The foot half of the outer ankle hinge on a wearable walking aid carries about 100 N at every stride, and 170 N at the end of travel, from a bush into the foot frame. With the ankle axis and the leg's middle plane as datums (y forward, z up), it lies against the inside of a flat wall that is 56 mm out at the axis, leans out 17° upward and closes in 5° toward the heel; M4 screws come through that wall from outside, square to it, at y, z (-20, -5), (-29, -6), (8, -16) and (11, -25), and reach 3.8 mm past its inner face. The bush is 10 mm outside with a 4.5 mm barrel, its 15 mm flange faces the leg and seats 49.9 mm out, square to the axis, and the wearer's sweat reaches everything; 20 a year.

Two directions meet in this leaf: the wall leans, but the bush must be square to the ankle axis. Milling from both sides gives each its own face on one piece of 7075-T6. Bare, that alloy pits in sweat, and faster against stainless steel screws, so the leaf is anodised all over, 0.01 mm thick, and sealed before the bush goes in. The bore is coated too, as up to 3.2 mm of it lies beyond the bush's barrel. The coat narrows it by up to 0.01 mm, so it is reamed that much larger to keep the bush's press fit. The threads narrow by up to 0.02 mm, which the screws' own clearance takes up.

The plate is 4 mm thick, so each M4 thread has nearly six turns and the screws end just below the surface on the leg's side. Round the axis it thickens into a knuckle of 8.5 mm radius, faced square at 49.9 mm. The facing is 25 mm across and runs on into the plate below the axis, which it thins to 2 mm at its edge. The screws lie outside it, and at 170 N even a strip 10 mm wide there would see only about 40 MPa, bending included. Even at the low edge of the bore, where the leaning wall comes closest, 4.5 mm of metal is left, so the bush's whole barrel is held. A 0.3 mm chamfer leads the bush in.

The outline runs from the knuckle to 4.5 mm rounds about the two outermost screws, with a hollow between them to save mass. The other two screws fall inside it.

The part in CadQuery (millimetres):

```python
"""Lateral lower leaf.

The origin is where the ankle axis meets the inside of the foot frame's wall. The leaf's outer face, z = 0, lies on that wall;
x points to the heel, y up the wall and z away from the leg.
"""

import math
import cadquery as cq

WALL_HALF, WALL_LEAN, WALL_SPLAY = 56, 17, 5  # at the ankle axis; the walls close in toward the sole and toward the heel
LEVER_SCREWS = [(-20, -5), (-29, -6), (8, -16), (11, -25)]  # y, z
M4 = 4
KNUCKLE_FACE = 48.7
BUSH_D = 10  # the bore's size once anodised; it is reamed 0.01 larger
BUSH_FLANGE = (15, 1)
PIVOT_PLAY = 0.4
LOWER_INNER = KNUCKLE_FACE + BUSH_FLANGE[1] + PIVOT_PLAY / 2
LOWER_THICK, LOWER_R, LOWER_TIP_R, LOWER_RELIEF = 4, 8.5, 4.5, 25
LEAD_IN = 0.3


def lobed(lobes):
    """An outline round circles (x, y, radius, hollow) listed anticlockwise; each runs on to the next by a hollow of that radius, or straight."""
    links = []
    for (*a, first, hollow), (*b, second, _) in zip(lobes, lobes[1:] + lobes[:1]):
        a, b = cq.Vector(*a), cq.Vector(*b)
        heading, apart = math.atan2(b.y - a.y, b.x - a.x), (b - a).Length
        if hollow:
            angle = heading - math.acos(((first + hollow) ** 2 + apart**2 - (second + hollow) ** 2) / (2 * (first + hollow) * apart))
            centre = a + cq.Vector(math.cos(angle), math.sin(angle)) * (first + hollow)
            back, on = (a - centre).normalized(), (b - centre).normalized()
            links.append((centre + back * hollow, centre + (back + on).normalized() * hollow, centre + on * hollow))
        else:
            angle = heading - math.acos((first - second) / apart)
            out = cq.Vector(math.cos(angle), math.sin(angle))
            links.append((a + out * first, b + out * second))

    outline = cq.Workplane("XY").moveTo(links[0][0].x, links[0][0].y)
    for link, following in zip(links, links[1:] + links[:1]):
        if len(link) == 3:
            outline = outline.threePointArc(link[1], link[2])
        else:
            outline = outline.lineTo(link[1].x, link[1].y)
        outline = outline.tangentArcPoint(following[0], relative=False)
    return outline.close()


def foot_wall(side, y=0, z=0):
    """The inside of one of the foot frame's walls, looking out, at a point of the side view."""
    splay, lean = (math.tan(math.radians(angle)) for angle in (WALL_SPLAY, WALL_LEAN))
    return cq.Plane((side * (WALL_HALF + splay * y + lean * z), y, z), (splay, side, 0), (side, -splay, -lean))


def on_lower_leaf(side, plane):
    """A plane of the foot in the lower leaf's own coordinates."""
    return cq.Plane(foot_wall(side).location.inverse * plane.location)


def lower_screws(side):
    return [on_lower_leaf(side, foot_wall(side, *at)).origin.toTuple()[:2] for at in LEVER_SCREWS]


def lower_outline(side):
    rear, front = lower_screws(side)[1::2][::side]
    return lobed([(0, 0, LOWER_R, 0), (*rear, LOWER_TIP_R, 26), (*front, LOWER_TIP_R, 0)])


def bush_seat(side):
    """On the lower leaf's knuckle, looking along the ankle axis at the leg."""
    return on_lower_leaf(side, cq.Plane((side * LOWER_INNER, 0, 0), (0, side, 0), (-side, 0, 0)))


side = -1
seat = bush_seat(side)
sink_r = BUSH_D / 2 + LEAD_IN

leaf = (
    lower_outline(side)
    .extrude(-LOWER_THICK)
    .union(cq.Workplane("XY").circle(LOWER_R).extrude(-3 * LOWER_THICK))
    .cut(cq.Workplane(seat).circle(LOWER_RELIEF / 2).extrude(3 * LOWER_THICK))
    .cut(cq.Workplane(seat).circle(BUSH_D / 2).extrude(-3 * LOWER_THICK))
    .cut(cq.Workplane(obj=cq.Solid.makeCone(sink_r, 0, sink_r, seat.origin, seat.zDir * -1)))
    .cut(cq.Workplane("XY").pushPoints(lower_screws(side)).circle(M4 / 2).extrude(-LOWER_THICK))
)

result = leaf
```
